- Job: keep two thin skirt shells flush where their upright edges meet, over the lower half of the seam.
- Datum: floor z = 0, seam plane y = 0, robot's axis x = 0.
- Shells: 2.5 mm thick, edges 0.5 mm either side of the seam. Outside, they stand from the axis by 275 mm at z = 80, 294 at 130, 307 at 195, 306 at 240, 297 at 280, 283 at 320 and 274 at 450. They also curve from front to back.
- The strip stays with one shell; the other must come off along y for service.
- Free height: z = 80 to 434. Another strip, fixed to the opposite shell, begins there.
- Load: a hand or knee leaning on the seam.
- Dry indoor use.
- Four a year.

The strip has to follow a surface that bulges in height and curves round the body, so a flat or simply bent strip would touch only in places. Printed from nylon powder, it takes its outer face straight from the shell's inside, with 0.15 mm left for glue, and four a year need no tool.

It is 36 mm wide, half on each side of the seam. One half is glued to its own shell. The other lies behind the neighbour's edge and stops it from stepping inward, yet lets that shell pull away along y. On its own it holds only that edge: a knee on the strip's own shell pushes edge and strip inward together, and nothing catches them below the next strip at z = 434. So the skirt's designer is asked for a keeper in the neighbour, and the strip isn't used without it. The keeper is of printed nylon, also from z = 110 to 430, and is glued to that shell's inside from 19 to 37 mm off the seam plane. Its lip, 4 mm thick, reaches back to 10 mm, which is 8 mm behind the strip's free edge at 18. The lip's face lies along y, 0.3 mm inward of that edge, so the strip's own shell moves 0.3 mm before the lip catches it. The free edge is the strip's innermost line, so the neighbour still pulls away. The lip comes no nearer to the robot's axis than 262 mm, and the wheel ends at 240. Pieces glued to both shells by turns would need no keeper, but they would leave each edge uncaught beside its own pieces, and the strip is to stay with one shell. The strip is 3.85 mm thick, stiffer than the 2.5 mm wall that leans on it. It runs from z = 110 to 430, which leaves 4 mm to the strip above. There are no screws, so nothing shows on the painted outside.

The part in build123d (millimetres):

```python
"""Right seam strip."""

import functools
import math
from build123d import *

SKIRT_WALL = 2.5
SKIRT_CREASE = 20  # blend between the front and the side
SKIRT_ROWS = [(60, 266, 230, 110, 316), (130, 294, 271, 118, 318), (195, 307, 291, 122, 308), (240, 306, 292, 124, 298), (280, 297, 280, 122, 288), (320, 283, 265, 120, 278),
              (450, 274, 254, 118, 251), (550, 262, 243, 116, 228), (640, 245, 230, 114, 205), (710, 226, 216, 112, 184), (792, 203, 196, 108, 158)]
SEAM_STRIP_T, SEAM_STRIP_W, SEAM_STRIP_ZS = 4, 36, {-1: (110, 430), 1: (434, 754)}  # low on the right and high on the left


def block(x, y, z, mode=Mode.ADD):
    """A box between the given limits."""
    with Locations((sum(x) / 2, sum(y) / 2, sum(z) / 2)):
        Box(abs(x[1] - x[0]), abs(y[1] - y[0]), abs(z[1] - z[0]), mode=mode)


def eased(rows, count):
    """Rows at even steps of their first number, on curves through the given ones that never overshoot."""
    rates = [[(v - u) / (b[0] - a[0]) for u, v in zip(a, b)] for a, b in zip(rows, rows[1:])]
    slopes = [rates[0], *([2 * p * q / (p + q) if p * q > 0 else 0 for p, q in zip(a, b)] for a, b in zip(rates, rates[1:])), rates[-1]]
    out = []
    for at in (rows[0][0] + i * (rows[-1][0] - rows[0][0]) / (count - 1) for i in range(count)):
        k = max(n for n in range(len(rows) - 1) if rows[n][0] <= at)
        h = rows[k + 1][0] - rows[k][0]
        t = (at - rows[k][0]) / h
        out.append([(1 + 2 * t) * (1 - t) ** 2 * a + t * (1 - t) ** 2 * h * p + t * t * (3 - 2 * t) * b + t * t * (t - 1) * h * q for a, b, p, q in zip(rows[k], rows[k + 1], slopes[k], slopes[k + 1])])
    return out


def across(rows, k, column, wall):
    """How far a wall of that thickness reaches across row k, where the outside slopes."""
    a, b = rows[max(k - 1, 0)], rows[min(k + 1, len(rows) - 1)]
    return wall * math.hypot(1, (b[column] - a[column]) / (b[0] - a[0]))


def skirt_section(z, side, x, y, front, past):
    """Half of the plan at height z: two sides, two creases and the front. The sides run on past the seam."""
    seam, crease, middle = Vector(side, 0, z), Vector(x, -y, z), Vector(0, -front, z)
    flank, brow = Vector(side - 0.35 * (side - x), -y / 2, z), Vector(0.55 * x, -front, z)
    behind, ahead = (crease + (p - crease).normalized() * SKIRT_CREASE for p in (flank, brow))
    seam += (seam - flank).normalized() * past
    arcs = [(seam, flank, behind), (behind, crease, ahead), (ahead, brow, middle)]
    arcs += [[Vector(-p.X, p.Y, p.Z) for p in reversed(arc)] for arc in reversed(arcs)]
    return Wire([*(Edge.make_bezier(*arc) for arc in arcs), Edge.make_line(arcs[-1][-1], seam)])


@functools.cache
def skirt_body(wall=0, past=0):
    """The front half as a solid, or with a wall the room inside it."""
    rows = eased(SKIRT_ROWS, 28)
    return Solid.make_loft([skirt_section(z, side - across(rows, k, 1, wall), x - 0.9 * across(rows, k, 2, wall), y - 0.6 * across(rows, k, 2, wall), front - across(rows, k, 4, wall), past)
                            for k, (z, side, x, y, front) in enumerate(rows)])


side = -1

low, high = SEAM_STRIP_ZS[side]
with BuildPart() as lap:
    block((0, side * 400), (0, -SEAM_STRIP_W / 2), (low, high))
    add(skirt_body(SKIRT_WALL + 0.15, 2), mode=Mode.INTERSECT)
    add(skirt_body(SKIRT_WALL + SEAM_STRIP_T, 4), mode=Mode.SUBTRACT)
    mirror(about=Plane.XZ)

result = lap.part
```
